- Job: one of four feet on which a small underwater vehicle stands on decks and tank floors.
- Datum: the foot's axis, at the underside of a 4 mm aluminium plate. The plate has a 3.4 mm clearance hole on that axis, open from above.
- Ballast and its screws hang up to 5.2 mm below the plate and must never touch the floor.
- At two of the feet, a 38 mm ballast disc is centred 14 mm to one side and 22 mm along the plate.
- Load: the vehicle weighs 5.7 kg and may land on one foot, 56 N.
- Fresh and salt water; the foot slides over concrete and paint.
- 80 a year.

The foot must keep the ballast off the floor and must not corrode or scratch. Acetal takes up little water, slides well and turns cleanly from bar, so a plain round part is enough.

- Height 7 mm: this leaves 1.8 mm under the deepest ballast.
- Diameter 14 mm: the disc's edge comes within √(14² + 22²) − 19 = 7.08 mm of the axis. The foot just clears it, so the disc is set outward in its screw hole when it is fitted.
- The bore is tapped M3 right through. A 10 mm screw from above leaves 6 mm in the foot and stays 1 mm clear of the floor.
- A 1 mm chamfer round the bottom helps the foot slide over edges. With 56 N on the remaining face, the pressure is about 0.5 MPa.

CAD program (build123d, mm):

```python
"""Foot. z = 0 is its bottom, on the floor; the plate's underside lies at z = FOOT_H."""

from build123d import *

FOOT_H = 7
FOOT_D = 14


def outline(points, plane=Plane.XZ):
    """A closed sketch through the points; a list among them is a smooth curve through its own."""
    with BuildSketch(plane) as sketch:
        with BuildLine():
            runs = [p if isinstance(p, list) else [p] for p in points]
            for run, following in zip(runs, runs[1:] + runs[:1]):
                if len(run) > 1:
                    Spline(*run)
                if run[-1] != following[0]:
                    Line(run[-1], following[0])
        make_face()
    return sketch.sketch


r = FOOT_D / 2
with BuildPart() as part:
    revolve(outline([(1.5, 0), (r - 1, 0), (r, 1), (r, FOOT_H), (1.5, FOOT_H)]), Axis.Z)

result = part.part
```
